The rear end of a front derailleur's cage is closed by a removable screw, so that a mechanic can pass a joined chain in or out.

Stack, measured inboard from the bottom of a round recess in the outer plate, 7.8 mm wide and 0.6 mm deep:

- outer plate 1.52 mm, hole 4.5 mm
- spacer 8.36 mm, bore 4.2 mm
- inner plate 1.52 mm, hole 4.5 mm
- M4 lock nut, 5 mm high, A4 stainless, put on with anti-seize paste

The crank and the rider's shoe pass on the head's side, so the head may rise at most 4 mm from the recess's bottom and must have nothing to catch on. It is turned with a flat screwdriver. Side loads reach 60 N. Road spray and salt; 50,000 a year.

The stack is 11.4 mm and the nut adds 5 mm. An 18 mm shank leaves 1.6 mm beyond the nut, so the locking ring grips full thread.

The head is 7.2 mm across, to drop into the 7.8 mm recess. Its upright edge is 0.6 mm high, the same as the recess's depth, so only the dome stands above the surrounding metal and a shoe slides over it. Total height is 2.4 mm against the 4 mm allowed. The slot is 1 mm wide and 1.3 mm deep, which leaves 1.1 mm of head under it.

I make it in 304 stainless, cold headed and slotted, with a rolled M4 thread. A plated screw would lose its coating to the screwdriver and then rust. The nut is stainless too, and dry stainless threads can gall and seize, so that the screw would no longer come out. The thread therefore needs its anti-seize paste at assembly, and again each time a mechanic refits it. The load is small: 60 N on M4's 8.8 mm² is 7 MPa.

The model, in CadQuery:

```python
"""Tail screw."""

import cadquery as cq

TAIL_L = 18
TAIL_HEAD = (7.2, 2.4)
TAIL_BALL = 4.5
TAIL_SLOT = (1, 1.3)
LOW = (True, True, False)


def turned(profile):
    """A profile (r, z) spun about z."""
    return cq.Workplane("XZ").polyline(profile).close().revolve(360, (0, 0, 0), (0, 1, 0))


def shank(d, length):
    """The profile of a shank below z = 0, from its chamfered tip up."""
    return [(0, -length), (d * 0.4, -length), (d / 2, d / 10 - length), (d / 2, 0)]


def slotted_screw(head, stem, slot):
    size = head.val().BoundingBox()
    cutter = (
        cq.Workplane("XY", origin=(0, 0, TAIL_HEAD[1] - slot[1]))
        .box(2 * size.xlen, slot[0], 2 * slot[1], centered=LOW)
    )
    return head.union(stem).cut(cutter)


head = (
    cq.Workplane("XY")
    .circle(TAIL_HEAD[0] / 2)
    .extrude(TAIL_HEAD[1] + 1)
    .intersect(cq.Workplane("XY", origin=(0, 0, TAIL_HEAD[1] - TAIL_BALL)).sphere(TAIL_BALL))
)

result = slotted_screw(head, turned(shank(4, TAIL_L) + [(0, 0)]), TAIL_SLOT)
```
